- The lift of a tiller twists a tube, 60 mm outside and 50 mm inside. This piece, on the end of the tube, passes the twist into the tiller's side plate.
- Datum: the tube's axis. The side plate is 8 mm thick and stands square to it. On a 104 mm circle it has four 11 mm holes at 45 degrees to the horizontal, and four reamed 10 mm holes between them.
- M10 x 35 bolts come from the tube's side, through this piece and the side plate, into a bearing housing beyond. They need at least 12 mm of thread there.
- A 40 mm drive shaft turns inside the tube and passes through.
- Torque: up to 2.0 kN·m, mostly one way, with shocks from stones.
- 400 a year.

The 11 mm holes leave the M10 bolts a millimetre of play, so under shocks the joint would work loose if the bolts took the twist. Four 10 mm dowels in the reamed holes take it, and the bolts only clamp. 2.0 kN·m on a 52 mm radius is 9.6 kN a dowel.

In 12 mm plate that presses with 9600 / (10 x 12) = 80 MPa, comfortable for S235, which also welds well to the tube. With the 8 mm side plate, 12 mm leaves the bolts 15 mm for their thread.

The disc is laser-cut, 128 mm across, which leaves 7 mm outside the dowel holes. A laser edge is too rough for a dowel, so those four holes are reamed and the bolt holes drilled. The middle hole is 48 mm: 4 mm clear of the shaft all round, and small enough to cover the tube's end fully.

CAD program (FreeCAD, mm):

```python
"""Dowel flange."""

import math
import FreeCAD as App
import Part
from FreeCAD import Vector


def polar(centre, r, degrees):
    return (centre[0] + r * math.cos(math.radians(degrees)), centre[1] + r * math.sin(math.radians(degrees)))


def ring(centre, d, count, start=45):
    return [polar(centre, d / 2, start + 360 * k / count) for k in range(count)]


FLANGE_D = 128
FLANGE_PCD = 104


def disc(d, at=(0, 0)):
    return Part.Face(Part.Wire(Part.makeCircle(d / 2, Vector(*at, 0))))


def holes(points, d, z0, z1):
    return [Part.makeCylinder(d / 2, z1 - z0, Vector(*p, z0)) for p in points]


def plate(face, t, *drilled):
    """A flat piece: its outline, and (points, diameter) for each kind of hole."""
    part = face.extrude(Vector(0, 0, t))
    for points, d in drilled:
        part = part.cut(holes(points, d, 0, t))
    return part


DOWEL_RING = ring((0, 0), FLANGE_PCD, 4, 0)

result = plate(disc(FLANGE_D), 12, (ring((0, 0), FLANGE_PCD, 4), 11), (DOWEL_RING, 10), ([(0, 0)], 48))
Part.show(result)
```
